We sweep layers of loose containers sideways and need a gate that travels ahead of the layer, so that the leading row doesn't topple when the sweep brakes. An air cylinder closes the gate against that row with 160 N; another lifts gate and closing cylinder together by 250 mm to let the layer out underneath.

Heights from the sliding plane: containers reach 263 mm. The closing cylinder's yoke, 110 wide and 44 high, has two M8 threads 44 mm apart at height 286, on the gate's centre line. A plate above it begins at 310. The side walls stand 760 mm apart when shut, and the gate works between them. Everything gets splashed, and the face touches glass. Keep it light, since it is lifted every cycle.

Lifted by 250 mm, the lower edge has to clear 263 mm containers. I set it at 35 mm, so it rises to 285 and leaves 22 mm.

The gate is one sheet of 4 mm stainless 304, laser-cut and folded. The band that meets the containers is 748 mm wide, 6 mm clear of each side wall, and reaches up to 180 mm. Above that it tapers to 140 mm at its top edge. Cutting away both upper corners saves 1.2 kg of moving weight.

The weak section is at the yoke: 160 N at the gate's lower edge acts 229 mm below it. Even if only 140 mm of the width took those 37 Nm, 140 x 4 mm would see 98 MPa, well within what 304 bears. The lower edge is folded 30 mm away from the containers, which stiffens the wide band and gives it a rounded edge. Two 9 mm holes take the yoke's screws.

The part in build123d (millimetres):

```python
"""Retainer: the gate. The sliding plane lies at z = 3300 (SWEEP_Z), and y = 0 is the face that meets the containers."""

from build123d import *

def grid(us, vs):
    return [(u, v) for u in us for v in vs]


def both(half, about=0):
    return (about - half, about + half)


SIDES = (1, -1)
CLEAR = {5: 5.5, 6: 6.6, 8: 9, 10: 11, 12: 13.5, 16: 17.5, 20: 22, 24: 26}
SWEEP_Z = 3300
GUIDED_32 = dict(w=112, t=48, yoke=12, bore=32, rod=16, guides=39, fix=24, screw=6, sink=7, tap_at=22, tap=8)
DEAD_LENGTH, YOKE_GAP = 38, 2
HANGER_Z = 3480
BRIDGE_TOP = 4170
RETAINER_STROKE = 250
RETAINER_Y = 573
RETAINER_Z = SWEEP_Z + 35
RETAINER_HALF = 374
RETAINER_T = 4
SADDLE_T = 8
RETAINER_CASE_Z = BRIDGE_TOP - RETAINER_STROKE - DEAD_LENGTH
SADDLE_Z = RETAINER_CASE_Z - YOKE_GAP - GUIDED_32["yoke"] - RETAINER_STROKE - SADDLE_T
CLOSING_CASE = (RETAINER_Y + RETAINER_T + GUIDED_32["yoke"] + YOKE_GAP, SADDLE_Z - GUIDED_32["t"] / 2)
WAYS = {"+X": (1, 0, 0), "-X": (-1, 0, 0), "+Y": (0, 1, 0), "-Y": (0, -1, 0), "+Z": (0, 0, 1), "-Z": (0, 0, -1)}


def discs(d, points=((0, 0),)):
    with BuildSketch() as sketch:
        with Locations(*points):
            Circle(d / 2)
    return sketch.sketch


def outline(points, r=0):
    with BuildSketch() as sketch:
        with BuildLine():
            Polyline(*points, close=True)
        make_face()
        if r:
            fillet(sketch.vertices(), r)
    return sketch.sketch


def folded(points, t, r):
    """Sheet folded along these points; its thickness lies to their left, and each bend has the inside radius r."""
    line = [Vector(p) for p in points]
    ways = [(b - a).normalized() for a, b in zip(line, line[1:])]
    lefts = [Vector(-way.Y, way.X) for way in ways]
    other = [p + (a + b) * (t / (1 + a.dot(b))) for p, a, b in zip(line, [lefts[0], *lefts], [*lefts, lefts[-1]])]
    with BuildSketch() as sketch:
        add(outline([*line, *other[::-1]]))
        for k in range(1, len(line) - 1):
            inside, outside = (other[k], line[k]) if ways[k - 1].cross(ways[k]).Z > 0 else (line[k], other[k])
            fillet(sketch.vertices().sort_by_distance(outside)[0], r + t)
            fillet(sketch.vertices().sort_by_distance(inside)[0], r)
    return sketch.sketch


def across(axis, level):
    return {"X": Plane.YZ.offset(level), "Y": Plane.XZ.offset(-level), "Z": Plane.XY.offset(level)}[axis]


def prism(axis, span, sketch, mode=Mode.ADD):
    extrude(across(axis, min(span)) * sketch, amount=abs(span[1] - span[0]), dir=WAYS["+" + axis], mode=mode)


def pocket(axis, span, sketch):
    prism(axis, span, sketch, Mode.SUBTRACT)


def holes(axis, span, d, points=((0, 0),)):
    pocket(axis, span, discs(d, points))


face, top = (0, RETAINER_T), SADDLE_Z - 4
with BuildPart() as part:
    prism("X", both(RETAINER_HALF), folded([(0, top), (0, RETAINER_Z), (30, RETAINER_Z)], RETAINER_T, RETAINER_T))
    for side in SIDES:
        pocket("Y", face, outline([(side * 70, top), (side * RETAINER_HALF, top), (side * RETAINER_HALF, HANGER_Z)]))
    holes("Y", face, CLEAR[8], grid(both(GUIDED_32["tap_at"]), CLOSING_CASE[1:]))

result = part.part
```
